- Job: ties a small gearmotor's shaft to a fixed fork arm, so that the motor turns itself and the camera it sits in.
- Motor shaft: 6 mm, with a 2 mm wide key. The key lies from 1 to 8.5 mm outward of the camera's side. The hub slides on with retaining compound, which takes up the play.
- Fork arm: a 12 H7 bore from 1 to 5 mm outward of the same side. Beyond it is a pocket 13 mm wide, open to 13 mm.
- Torque 0.9 N m rated, 1.3 peak, in both directions.
- It must not touch the camera's side.
- Rain, dust and vibration. Fifty a year.

A plain keyed bush does this: 6 mm bore, 12.04 mm outside, 10 mm long. The outside is a press fit in the arm's bore. At 1.3 N m the fit carries 1.3 / 0.006 = 217 N round its edge.

The arm grips only 4 mm, but the key is 7.5 mm long, so the hub runs on into the pocket to cover all of it. It starts 0.5 mm off the camera and ends at 10.5 mm, inside the pocket. The key then bears with 1.3 / 0.003 = 433 N over about 7.5 × 0.8 mm, or 72 MPa, which stainless 303 stands.

The keyway is 1 mm deep and leaves 2 mm of wall. The hub is turned and then broached right through. Small chamfers on the outside lead it into the bore.

CAD program (CadQuery, mm):

```python
"""Tilt hub. Z points outward from the camera, and z = 0 is the hub's inner end, 0.5 off the camera's side."""

import cadquery as cq

bore = 6
width, depth = 2, 1.0  # DIN 6885: width, depth in the hub

hub = (
    cq.Workplane("XY")
    .circle(12.04 / 2)
    .extrude(10)
    .faces("<Z or >Z")
    .edges()
    .chamfer(0.3)
    .faces(">Z")
    .workplane()
    .hole(bore)
)

keyway = cq.Workplane("XY").box(bore / 2 + depth, width, 10, centered=(False, True, False))

result = hub.cut(keyway)
```
